Design a small servo's upper case: it shuts in the gears and carries the servo in its brackets. 20,000 a year.

Origin mid-body, z=0 at the joint with a 35x15 band, in mm. It stands on a plate at z=0.8 with two 1.4 pegs, 2 high, at (±15.6, 2.9); the plate, 33.05x13.05 with each corner notched 2.28 square for its screw, lies inside its rim. Screws of 1.6 reach z=6.1 at (±15.2, ±5.2).

It holds a 6x10x2.5 bearing at x=−8, z=10.5 (50 N; its shaft leaves upward), and two 1.2 gear pins ending at z=11.7, x=1 and 8.2 (40 N), true to 0.02. Gears up to 12.7 across turn on all three axes below z=7.1; above, 10.9 at x=1 and 4.9 at x=8.2, to z=10.15. The output's lug, 2 wide, radius 6.2, z=7.1 to 9.6, must stop 95° either side of −x at 0.245 N m.

Brackets at z=5.1 leave 35.5x15.5; their bushes need 4.2 holes, 43x7.5 apart, with 2.3 end slots. A 13.6x10 label goes on top.

Bearing, pins and mounting loads all meet in this part, so it is one moulding in PA6-GF30, with 0.9 mm basic walls and 0.6° draft.

The roof falls toward both ends and stands highest where something needs height: a cone round the bearing, and a platform over the two pins that also carries the label in a 0.2 mm recess. The tabs are 2 mm thick.

The bearing's seat is 9.96 mm, so the outer ring presses in by 0.04 mm. Its floor touches that ring only. Pin seats are cored at 1.0 mm and reamed to 1.2 in a jig, because moulding alone won't place them within 0.02. They are 0.6 mm deeper than the pins reach, so the case stands on its plate and not on the pins. A rib joins their bosses.

One peg enters a round hole and the other a slot, which allows for shrinkage along the case. Two ribs inside, 1.8 mm thick, stop the lug.

CAD program (FreeCAD, mm):

```python
"""Top case."""

from math import copysign, radians, sqrt, tan
import FreeCAD as App
import Part
from FreeCAD import Vector

LENGTH, WIDTH, CORNER_R = 35, 15, 1
WALL = 0.9  # of the mouldings
DRAFT = 0.6
MOUTH_L, MOUTH_W, MOUTH_R = LENGTH - 2 * WALL, WIDTH - 2 * WALL, 1.6  # register of top case and band
SEAM = 0.1  # the top case stands on the deck, this far clear of the band
DOWEL_X, DOWEL_Y, DOWEL_D, DOWEL_H, DOWEL_PLAY, DOWEL_BOSS = 15.6, 2.9, 1.4, 2, 0.02, 3  # two pegs of the deck set the top case
SCREW_PITCH_X, SCREW_PITCH_Y = 30.4, 10.4
SCREW_HOLE = 1.9
SCREW_PILOT = 1.35
SCREW_BOSS = 3.4
MESH_1 = {"module": 0.2, "pinion": 10, "wheel": 62}
MESH_3 = {"tips": (4.88, 10.9)}
MESH_4 = {"module": 0.5, "pinion": 12, "wheel": 24}
OUTPUT_X = -8
MIDDLE_X = OUTPUT_X + MESH_4["module"] * (MESH_4["pinion"] + MESH_4["wheel"]) / 2
MOTOR_X = MIDDLE_X + MESH_1["module"] * (MESH_1["pinion"] + MESH_1["wheel"]) / 2
TRAVEL = 95  # each way from neutral to the hard stops
DECK_T = 0.8
GEARS_TOP = 10.15
END_PLAY = 0.2
TIP_ROOM = 0.3
PIN_D = 1.2
BORE_LEAD = 0.3
CORED, DRILL_POINT = 1, 0.3
UPPER = {"outside": 10, "width": 2.5}
UPPER_Z = 10.5
RING_GRIP = 0.04
TAB_SPAN, TAB_W, TAB_Z, TAB_T, TAB_CORNER_R, TAB_EDGE_R = 48.8, 14.6, 5.1, 2, 0.3, 0.2
MOUNT_PITCH_X, MOUNT_PITCH_Y, MOUNT_D, MOUNT_SLOT = 43, 7.5, 4.2, 2.3
EAVE_NEAR, RIDGE_X, RIDGE_Z, EAVE_FAR = 6.7, -7.5, 12.9, 8.2
CROWN_Z, BOSS_D, BOSS_SLOPE = 13.4, 13.3, 15
EDGE_R, FOOT_R, EAVE_R, RIDGE_R = 0.35, 0.4, 0.2, 2
RING_D, RING_Z = 11.3, 13.9
PLATFORM_X, PLATFORM_L, PLATFORM_W, PLATFORM_R = 6.2, 15.8, 11.4, (1, 1.8)
PLATFORM_SLOPES = (5, 14, 9)  # toward the output, toward the far end, at the sides
NECK_X, NECK_L, NECK_W, NECK_R = -2.4, 4, 8.4, 0.7
LABEL_X, LABEL_L, LABEL_W, LABEL_R, LABEL_T = 6.4, 13.6, 10, 1.2, 0.2
CEILING_Z, VAULT_Z, TOP_BOSS_D, TOP_BOSS_Z = 10.8, 12.3, 4.3, GEARS_TOP + END_PLAY
SCREW_PILOT_TOP, SHAFT_HOLE = 6.7, 6.3
STOP_R, STOP_Z, STOP_T = 5.15, 7.55, 1.8
LUG_W = 2
SCREWS = [(i * SCREW_PITCH_X / 2, j * SCREW_PITCH_Y / 2) for i in (-1, 1) for j in (-1, 1)]
DOWELS = [(i * DOWEL_X, DOWEL_Y) for i in (-1, 1)]


def lean(height, angle=DRAFT):
    return height * tan(radians(angle))


def rounded(x, y, z, length, width, near_r, far_r):
    """A rectangle's outline centred on x, y, with its corners rounded."""
    x1, x2, y1, y2 = x - length / 2, x + length / 2, y - width / 2, y + width / 2
    a, b = near_r, far_r
    c, d = a * (1 - sqrt(0.5)), b * (1 - sqrt(0.5))
    curves = [
        Part.LineSegment(Vector(x1 + a, y1, z), Vector(x2 - b, y1, z)),
        Part.Arc(Vector(x2 - b, y1, z), Vector(x2 - d, y1 + d, z), Vector(x2, y1 + b, z)),
        Part.LineSegment(Vector(x2, y1 + b, z), Vector(x2, y2 - b, z)),
        Part.Arc(Vector(x2, y2 - b, z), Vector(x2 - d, y2 - d, z), Vector(x2 - b, y2, z)),
        Part.LineSegment(Vector(x2 - b, y2, z), Vector(x1 + a, y2, z)),
        Part.Arc(Vector(x1 + a, y2, z), Vector(x1 + c, y2 - c, z), Vector(x1, y2 - a, z)),
        Part.LineSegment(Vector(x1, y2 - a, z), Vector(x1, y1 + a, z)),
        Part.Arc(Vector(x1, y1 + a, z), Vector(x1 + c, y1 + c, z), Vector(x1 + a, y1, z)),
    ]
    return Part.Wire([curve.toShape() for curve in curves])


def tapered(x, y, z, length, width, r, height, angle=DRAFT):
    """A rounded block that narrows upward by the angle."""
    inset = lean(height, angle)
    return Part.makeLoft([rounded(x, y, z, length, width, r, r),
                          rounded(x, y, z + height, length - 2 * inset, width - 2 * inset, r - inset, r - inset)], True, True)


def top_edges(shape):
    top = max(e.CenterOfMass.z for e in shape.Edges)
    return [e for e in shape.Edges if e.CenterOfMass.z > top - 1e-4]


def upright_edges(shape):
    return [e for e in shape.Edges if e.BoundBox.ZLength > 0.99 * e.Length]


def platform(z, inset=0):
    """The label platform's outline at the height z."""
    near, far, side = (lean(CROWN_Z - z, a) - inset for a in PLATFORM_SLOPES)
    return rounded(PLATFORM_X + (far - near) / 2, 0, z, PLATFORM_L + near + far, PLATFORM_W + 2 * side,
                   PLATFORM_R[0], PLATFORM_R[1] - inset / 2)


def gable(drop=0):
    """The top case's side view as a prism, with its roof lowered by drop."""
    points = [(-LENGTH / 2, 0), (LENGTH / 2, 0), (LENGTH / 2 + lean(EAVE_FAR), EAVE_FAR - drop), (RIDGE_X, RIDGE_Z - drop),
              (-LENGTH / 2 - lean(EAVE_NEAR), EAVE_NEAR - 1.2 * drop)]
    side = Part.makePolygon([Vector(x, -WIDTH, z) for x, z in points + points[:1]])
    return Part.Face(side).extrude(Vector(0, 2 * WIDTH, 0))


def blended(base, raised):
    """Stands raised on the roof of base, with a blend round its foot."""
    both = base.fuse(raised).removeSplitter()
    old = Part.Compound(base.Edges + raised.Edges)
    foot = []
    for e in both.Edges:
        middle = Part.Vertex(e.valueAt((e.FirstParameter + e.LastParameter) / 2))
        if middle.distToShape(old)[0] > 1e-4:
            foot.append(e)
    return both.makeFillet(FOOT_R, foot)


def top_case_skin():
    top_w = WIDTH / 2 - lean(RING_Z)
    section = [(-WIDTH / 2, 0), (WIDTH / 2, 0), (top_w, RING_Z), (-top_w, RING_Z), (-WIDTH / 2, 0)]
    body = Part.Face(Part.makePolygon([Vector(-LENGTH, y, z) for y, z in section])).extrude(Vector(2 * LENGTH, 0, 0))
    body = body.common(gable()).removeSplitter()
    body = body.makeFillet(CORNER_R, upright_edges(body))
    body = body.makeFillet(RIDGE_R, top_edges(body))
    body = body.makeFillet(EAVE_R, [e for e in body.Edges if e.BoundBox.ZMin > TAB_Z
                                    and abs(e.CenterOfMass.x - RIDGE_X) + abs(e.CenterOfMass.y) > RIDGE_R])

    boss = Part.makeCone(BOSS_D / 2 + lean(CROWN_Z - EAVE_NEAR, BOSS_SLOPE), BOSS_D / 2, CROWN_Z - EAVE_NEAR,
                         Vector(OUTPUT_X, 0, EAVE_NEAR))
    boss = boss.makeFillet(EDGE_R, top_edges(boss))
    boss = boss.common(Part.makeBox(LENGTH, WIDTH - WALL, 2 * RING_Z, Vector(-LENGTH / 2, -(WIDTH - WALL) / 2, -RING_Z)))
    ring = Part.makeCone(RING_D / 2, RING_D / 2 - lean(RING_Z - CROWN_Z, 5), RING_Z - CROWN_Z, Vector(OUTPUT_X, 0, CROWN_Z))
    boss = boss.fuse(ring).removeSplitter()
    boss = boss.makeFillet(EAVE_R, top_edges(boss))

    table = Part.makeLoft([platform(TAB_Z + TAB_T), platform(CROWN_Z)], True, True)
    table = table.makeFillet(EDGE_R, top_edges(table))

    neck_w = NECK_W + 1.4 * NECK_R
    neck = Part.makeBox(NECK_L, neck_w, CROWN_Z - EAVE_FAR, Vector(NECK_X - NECK_L / 2, -neck_w / 2, EAVE_FAR))
    neck = neck.cut([Part.makeCylinder(NECK_R, CROWN_Z - EAVE_FAR, Vector(NECK_X, j * (NECK_W / 2 + NECK_R), EAVE_FAR))
                     for j in (-1, 1)])
    neck = neck.makeFillet(EDGE_R, [e for e in top_edges(neck) if isinstance(e.Curve, Part.Circle)])

    tabs = tapered(0, 0, TAB_Z, TAB_SPAN, TAB_W, CORNER_R, TAB_T, 1)
    mounts = []
    for j in (-1, 1):
        x, y = MOUNT_PITCH_X / 2, j * MOUNT_PITCH_Y / 2
        mounts.append(Part.makeCylinder(MOUNT_D / 2, TAB_T, Vector(x, y, TAB_Z)))
        mounts.append(Part.makeBox(MOUNT_D, MOUNT_SLOT, TAB_T, Vector(x, y - MOUNT_SLOT / 2, TAB_Z)))
    mounts += [m.rotated(Vector(0, 0, 0), Vector(0, 0, 1), 180) for m in mounts]
    tabs = tabs.cut(mounts).removeSplitter()
    tabs = tabs.makeFillet(TAB_CORNER_R, [e for e in upright_edges(tabs)
                                          if abs(abs(abs(e.CenterOfMass.y) - MOUNT_PITCH_Y / 2) - MOUNT_SLOT / 2) < 0.01])
    tabs = tabs.makeFillet(TAB_EDGE_R, top_edges(tabs))

    skin = blended(body, boss).fuse(blended(body, table)).removeSplitter()
    return skin.fuse([neck, tabs]).removeSplitter()


def top_case_room():
    """The gear chamber, with the seats of bearing, pins and pegs, and the screw pilots."""
    room = gable(WALL).common(Part.makeBox(2 * LENGTH, 2 * WIDTH, CEILING_Z, Vector(-LENGTH, -WIDTH, 0)))
    room = room.multiFuse([
        Part.makeCone(BOSS_D / 2 + lean(CROWN_Z - TAB_Z - TAB_T + WALL, BOSS_SLOPE) - 1.1,
                      BOSS_D / 2 + lean(CROWN_Z - CEILING_Z, BOSS_SLOPE) - 1.1,
                      CEILING_Z - TAB_Z - TAB_T + WALL, Vector(OUTPUT_X, 0, TAB_Z + TAB_T - WALL)),
        Part.makeLoft([platform(TAB_Z, WALL), platform(VAULT_Z, WALL)], True, True),
        # room for the third wheel at the top of its end play
        Part.makeCylinder(MESH_3["tips"][1] / 2 + TIP_ROOM, TOP_BOSS_Z + 0.1, Vector(MIDDLE_X, 0, 0)),
    ]).removeSplitter()
    room = room.common(tapered(0, 0, 0, MOUTH_L, MOUTH_W, MOUTH_R, RING_Z))

    walls = []
    for x, y in SCREWS:  # screw bosses, which also clamp the deck
        reach = 5 - SCREW_BOSS / 2
        walls.append(tapered(x + copysign(reach, x), y + copysign(reach, y), DECK_T, 10, 10, SCREW_BOSS / 2, RING_Z, -DRAFT))
    for x, y in DOWELS:  # bosses for the deck's pegs, joined to the end walls and the screw bosses
        walls.append(tapered(x + copysign(1, x), y + 1, DECK_T, DOWEL_BOSS + 2, DOWEL_BOSS + 2, DOWEL_BOSS / 2, RING_Z, -DRAFT))
    for x in (MIDDLE_X, MOTOR_X):
        walls.append(Part.makeCone(TOP_BOSS_D / 2, TOP_BOSS_D / 2 + lean(3), 3, Vector(x, 0, TOP_BOSS_Z)))
    walls.append(Part.makeBox(LENGTH / 2, 0.8, 3, Vector(MIDDLE_X, -0.4, CEILING_Z)))  # rib through both bosses
    for way in (-1, 1):  # hard stops
        stop = Part.makeBox(3, STOP_T, CROWN_Z - STOP_Z, Vector(STOP_R, way * (LUG_W + STOP_T) / 2 - STOP_T / 2, 0))
        stop.rotate(Vector(0, 0, 0), Vector(0, 0, 1), 180 + way * TRAVEL)
        stop.translate(Vector(OUTPUT_X, 0, STOP_Z))
        walls.append(stop)
    room = room.cut(walls).removeSplitter()

    seats = []
    for x in (MIDDLE_X, MOTOR_X):
        seats.append(Part.makeCylinder(CORED / 2, VAULT_Z - TOP_BOSS_Z, Vector(x, 0, TOP_BOSS_Z)))
        seats.append(Part.makeCone(PIN_D / 2 + 0.2, CORED / 2, BORE_LEAD, Vector(x, 0, TOP_BOSS_Z)))
    hole = DOWEL_D + DOWEL_PLAY
    # a round hole beside the output, a slot at the far end
    seats.append(Part.makeCylinder(hole / 2, DOWEL_H + 0.4, Vector(DOWELS[0][0], DOWELS[0][1], DECK_T)))
    x, y = DOWELS[1]
    x1, x2, y1, y2 = x - 0.15, x + 0.15, y - hole / 2, y + hole / 2
    slot = Part.Wire([curve.toShape() for curve in (
        Part.LineSegment(Vector(x1, y1, DECK_T), Vector(x2, y1, DECK_T)),
        Part.Arc(Vector(x2, y1, DECK_T), Vector(x2 + hole / 2, y, DECK_T), Vector(x2, y2, DECK_T)),
        Part.LineSegment(Vector(x2, y2, DECK_T), Vector(x1, y2, DECK_T)),
        Part.Arc(Vector(x1, y2, DECK_T), Vector(x1 - hole / 2, y, DECK_T), Vector(x1, y1, DECK_T)),
    )])
    seats.append(Part.Face(slot).extrude(Vector(0, 0, DOWEL_H + 0.4)))
    for x, y in DOWELS:
        foot = Vector(x, y, DECK_T)
        seats.append(Part.makeCone(hole / 2 + 0.2, hole / 2 - 0.05, 0.35, foot))
        seats.append(Part.makeCone(hole / 2 - 0.02, hole / 2 - 0.1, SCREW_PILOT_TOP - 2 * DECK_T, foot))  # cored on, against sink
    for x, y in SCREWS:
        foot = Vector(x, y, DECK_T)
        seats.append(Part.makeCylinder(SCREW_PILOT / 2, SCREW_PILOT_TOP - DECK_T, foot))
        seats.append(Part.makeCone(SCREW_HOLE / 2, SCREW_PILOT / 2, 0.4, foot))
    seat, floor = (UPPER["outside"] - RING_GRIP) / 2, UPPER_Z + UPPER["width"]
    mouth = Vector(OUTPUT_X, 0, CEILING_Z - 0.1)  # the bearing's seat and its lead-in
    seats.append(Part.makeCylinder(seat, floor - CEILING_Z + 0.1, mouth))
    seats.append(Part.makeCone(seat + 0.2, seat, 0.4, mouth))
    # the seat's floor bears on the outer ring only
    seats.append(Part.makeCone(seat - 0.6, seat - 0.7, 0.1, Vector(OUTPUT_X, 0, floor)))
    return room.multiFuse(seats).removeSplitter()


def top_case_moulding():
    """The top case as it leaves the mould, with the pins' seats cored small."""
    case = top_case_skin().cut(top_case_room())
    case = case.cut(Part.makeBox(2 * LENGTH, 2 * WIDTH, SEAM + 1, Vector(-LENGTH, -WIDTH, -1)))
    shaft = Part.makeCylinder(SHAFT_HOLE / 2, RING_Z - UPPER_Z, Vector(OUTPUT_X, 0, UPPER_Z))
    outline = rounded(LABEL_X, 0, CROWN_Z, LABEL_L + 0.2, LABEL_W + 0.2, LABEL_R + 0.1, LABEL_R + 0.1)
    label = Part.Face(outline).extrude(Vector(0, 0, -LABEL_T))
    return case.cut([shaft, label]).removeSplitter()


def make_top_case():
    case = top_case_moulding()
    for x in (MIDDLE_X, MOTOR_X):  # the pins' seats, reamed
        case = case.cut(Part.makeCylinder(PIN_D / 2, VAULT_Z - TOP_BOSS_Z, Vector(x, 0, TOP_BOSS_Z)))
        case = case.cut(Part.makeCone(CORED / 2, 0, DRILL_POINT, Vector(x, 0, VAULT_Z)))
    return case.removeSplitter()


result = make_top_case()
Part.show(result)
```
